A bought camera module sits in a small case under a toy quadcopter. The case is a cup, open at the front, and needs a front that closes it and shields the lens. Origin: the lens's axis in the plane of the cup's mouth; distances run forward.

- Cup: 26 mm wide, from 4 mm below the axis to 7.1 mm above it, corners 3.6 mm.
- Lens: barrel 4.2 mm across, from 3.2 to 6.6 mm forward, on a body 6 mm wide, from 2.8 mm below the axis to 3 mm above, that begins behind the mouth. Nothing may stand in its view.
- Fixing: two 1.4 x 8 mm screws with heads 2.7 mm across, at 5.9 mm either side of the axis, into bosses that end flush with the mouth. Their pilot holes are 8 mm deep.
- In a fall or a rough landing of the 140 g craft, something flat may knock against its front.
- 120,000 a year.

When something flat knocks against the front, the lens must not take the blow. So a ring 7.4 mm across surrounds the barrel and ends 7 mm forward, 0.4 mm past the glass. Its bore is 4.4 mm at the mouth, 0.1 mm clear of the barrel all round, and the ring's wall is 1.5 mm there.

The piece is an ABS moulding with 1.15 mm walls. It starts at the cup's outline and curves back at both sides, so its sides have no corners to catch. A flat panel 16 mm wide, 0.4 mm proud and square-edged, carries ring and screws. Above the ring is a slit of 7.6 x 1 mm.

The screws' heads sink into wells 1.1 mm deep. Behind each, a post runs back to the mouth and meets the cup's boss, so the screw clamps solid plastic and doesn't bend the face. The posts pass the lens's body with 1.2 mm to spare, and the thicker rims round the wells with 0.5 mm. From the heads' seats, 8 mm screws reach 4.1 mm into the bosses.

The inside floor rises from 2.85 mm below the axis at the mouth to 2.74 mm at the front of the lens's body, and would overlap the body by 0.06 mm. So the floor has a recess 7 mm wide, from the mouth to the face, down to 3 mm below the axis; that clears the body by 0.2 mm and leaves a wall of 0.9 mm. The ring's draft is 2 degrees, which keeps its foot 0.06 mm inside the piece's underside; a draft of 5 degrees would bring it 0.08 mm below, where it would catch in the mould.

CAD program (build123d, mm):

```python
"""Camera front. Closes the case, with the lens's ring between two screws.

The brief's origin lies at (0, -27, 31) here; forward is -y and up is +z.
"""

import math
from build123d import *

CASE_WALL = 1.15
CLEAR_D = 1.6
BOSS_D = 3.2
WELL_D = 3.1
CAMERA_W, CAMERA_Z, CAMERA_TOP_Z, CAMERA_FACE_Y, CAMERA_SEAM_Y, CAMERA_CORNER = 26, 27, 38.1, -32, -27, 3.6
EYE_Z, EYE_RING_D, EYE_D, CAMERA_SCREW_X, PANEL_W = 31, 7.4, 4.2, 5.9, 16


def slope(degrees):
    return math.tan(math.radians(degrees))


def post(x, y, z0, z1, d, draft=0.6):
    """A round of diameter d at z1 that widens toward z0 by its draft."""
    foot = Plane((x, y, z0), x_dir=(1, 0, 0), z_dir=(0, 0, z1 - z0))
    return Solid.make_cone(d / 2 + abs(z1 - z0) * slope(draft), d / 2, abs(z1 - z0), foot) if draft else Solid.make_cylinder(d / 2, abs(z1 - z0), foot)


def rib(x0, x1, y0, y1, z0, z1, draft=0.6):
    """A block of that plan at z1 that widens toward z0 by its draft."""
    x0, x1, y0, y1 = *sorted((x0, x1)), *sorted((y0, y1))
    plan = lambda z, e: Wire.make_polygon([(x0 - e, y0 - e, z), (x1 + e, y0 - e, z), (x1 + e, y1 + e, z), (x0 - e, y1 + e, z)])
    if not draft:
        return Solid.make_box(x1 - x0, y1 - y0, abs(z1 - z0), Plane((x0, y0, min(z0, z1))))
    return Solid.make_loft([plan(z0, abs(z1 - z0) * slope(draft)), plan(z1, 0)], ruled=True)


def box(x0, x1, y0, y1, z0, z1):
    return rib(x0, x1, y0, y1, z0, z1, 0)


def across_camera(y):
    """The plane at y, centred on the camera's case; its normal points aft."""
    return Plane((0, y, (CAMERA_Z + CAMERA_TOP_Z) / 2), x_dir=(1, 0, 0), z_dir=(0, 1, 0))


def along_y(x, z, y0, y1, d, draft=0.0):
    return post(x, -z, y0, y1, d, draft).rotate(Axis.X, -90)


def camera_nose(wall):
    depth, height = CAMERA_SEAM_Y - CAMERA_FACE_Y - 0.4, CAMERA_TOP_Z - CAMERA_Z
    with BuildPart() as nose:
        with BuildSketch(Plane.XY.offset(CAMERA_Z - 1)) as plan:
            with Locations((0, CAMERA_SEAM_Y + 1)):
                Trapezoid(CAMERA_W + 0.4 - 2 * wall, depth + 1 - wall, 87, align=(Align.CENTER, Align.MIN), rotation=180)
            fillet(plan.vertices().group_by(Axis.Y)[0], depth - wall)
        extrude(amount=height + 2)
        with BuildSketch(across_camera(CAMERA_SEAM_Y)):
            RectangleRounded(CAMERA_W - 2 * wall, height - 2 * wall, CAMERA_CORNER - wall)
        extrude(amount=-depth - 1, taper=2, mode=Mode.INTERSECT)
    return nose.part


face = CAMERA_FACE_Y
with BuildPart() as front:
    add(camera_nose(0))
    add(box(-PANEL_W / 2, PANEL_W / 2, face, face + 0.9, CAMERA_Z + 0.3, CAMERA_TOP_Z - 0.3))
    add(camera_nose(CASE_WALL), mode=Mode.SUBTRACT)
    add(rib(-3.5, 3.5, -EYE_Z, 3 - EYE_Z, CAMERA_SEAM_Y, face + 0.4 + CASE_WALL).rotate(Axis.X, -90), mode=Mode.SUBTRACT)  # recess in the floor, under the lens's body
    add(along_y(0, EYE_Z, face + 0.5, face - 2, EYE_RING_D, 2))  # the draft keeps its foot inside the underside
    fillet(front.edges().group_by(Axis.Y)[0], 0.6)
    add([along_y(s * CAMERA_SCREW_X, EYE_Z, face + 0.8, face + 2.2, WELL_D + 1.7) for s in (-1, 1)] + [along_y(s * CAMERA_SCREW_X, EYE_Z, face + 2, CAMERA_SEAM_Y, BOSS_D + 0.2) for s in (-1, 1)])
    for s in (-1, 1):
        add([along_y(s * CAMERA_SCREW_X, EYE_Z, face - 1, face + 1.1, 2.9), along_y(s * CAMERA_SCREW_X, EYE_Z, face, CAMERA_SEAM_Y, CLEAR_D)], mode=Mode.SUBTRACT)
    add([along_y(0, EYE_Z, face + 2, face - 3, EYE_D + 0.2, 0.6), box(-3.8, 3.8, face - 1, face + 2, CAMERA_TOP_Z - 2.5, CAMERA_TOP_Z - 1.5)], mode=Mode.SUBTRACT)

result = front.part
```
